A plastic cover closes the rear of a robot joint, and we need the seal under it. Dust and splashes must stay out (IP54).

The housing is a 117 mm cylinder with a 4 mm wall, cut off at 20° to square, so its rim is a sloping oval. The cover's edge is 2 wide and 116.6 across, seen along the axis. Screws pull the cover against fixed stops, which leaves 1.3 mm between its edge and the rim. The screws are light, so the seal must be soft.

The fitter holds the cover in one hand, often with the rim upside down, so the seal must stay in place by itself. Covers are opened for service now and then. The yearly number is 600.

The gap is fixed at 1.3 mm, so the free thickness sets the squeeze. Foam 2 mm thick is pressed by 35 %, which takes up unevenness in rim and cover without straining light screws.

A 117 mm cylinder cut at 20° gives an ellipse, longer by 1 / cos 20° = 1.064. The gasket is therefore cut flat as an oval: 124.1 x 116.6 outside and 118.5 x 111.4 inside. A round ring would have to be stretched and would hang over the edge.

It is 2.6 wide, and 2.8 at the long ends. This covers the cover's 2 mm edge with 0.6 to spare inside. It lies 0.2 within the rim's outer edge and 1.2 from the inner one.

The sheet has an adhesive back, so the gasket stays on an overhead rim. A laser cuts the narrow oval without a die.

The model, in OpenSCAD:

```openscad
// Cap gasket large.

$fn = 256;

RIM_SLANT = 20;
GASKET_T = 2;
d = 117;

stretch = 1 / cos(RIM_SLANT);

linear_extrude(GASKET_T)
    scale([stretch, 1])
        difference() {
            circle(d / 2 - 0.2);
            circle(d / 2 - 2.8);
        }
```
